Under a small crane's turntable, a round skirt hides the slewing gear. This part closes the skirt from below against stones and spray. It is fitted after the crane's post and deck have been welded together.

All sizes are from the slew axis:
- The deck is 430 mm across, and the part lies against its flat underside. A post 220 mm in diameter is welded under it and ends in a foot plate of 870 x 500 mm.
- Twelve M16 hexagon heads, 24 mm across flats, stand under the deck on a 380 mm circle, every 30°. They must be reachable with a socket while the part is in place.
- Six M6 threads lie on the same circle, every 60°, each midway between two heads.
- Two 30 mm access holes on a 270 mm circle must stay open.
- The skirt turns round the part. Its inside diameter is 634 mm, and it hangs 10 mm below the deck's underside.

It carries only its own weight and dirt. The works builds 60 cranes a year.

Because the post is already welded between deck and foot plate, a whole ring could never be put on. The pan is therefore made as two equal halves, 120 a year for 60 cranes, with a 1 mm gap between them.

Each half is laser-cut from 3 mm S235 and stays flat. The outside diameter of 626 mm leaves about 4 mm to the turning skirt, and the pan lies inside the skirt's lower edge, so stones from the side have no straight way in. The 310 mm bore clears the access holes, which reach out to 300 mm.

Six 40 mm holes in each half let the M16 heads through with room for a socket, so the bolts can be checked without taking the pan off. Three 6.6 mm holes take the M6 screws. The split runs midway between two bolt heads and cuts no hole.

CAD program (OpenSCAD, mm):

```openscad
// Guard pan. One half; the heads of the outer ring's bolts stand in its holes.

$fn = 360;

CLEAR_M6 = 6.6;
PAN_D = 626;  // it shuts the gear guard from below
PAN_BORE = 310;
PAN_T = 3;
PAN_HOLE_D = 40;
PAN_GAP = 1;
PAN_SCREWS = 6;
OUTER_PCD = 380;
RING_BOLTS = 12;

module polar(r, n, start = 0) {
    for (i = [0 : n - 1])
        rotate(start + i * 360 / n)
            translate([r, 0])
                children();
}

// Between the outer ring's bolts.
module pan_screws() {
    polar(OUTER_PCD / 2, PAN_SCREWS, 180 / RING_BOLTS)
        children();
}

module half_plane() {
    rotate(180 / RING_BOLTS)
        translate([PAN_GAP / 2, -PAN_D])
            square([PAN_D, 2 * PAN_D]);
}

linear_extrude(PAN_T)
    intersection() {
        difference() {
            circle(d = PAN_D);
            circle(d = PAN_BORE);
            polar(OUTER_PCD / 2, RING_BOLTS)
                circle(d = PAN_HOLE_D);
            pan_screws()
                circle(d = CLEAR_M6);
        }
        half_plane();
    }
```
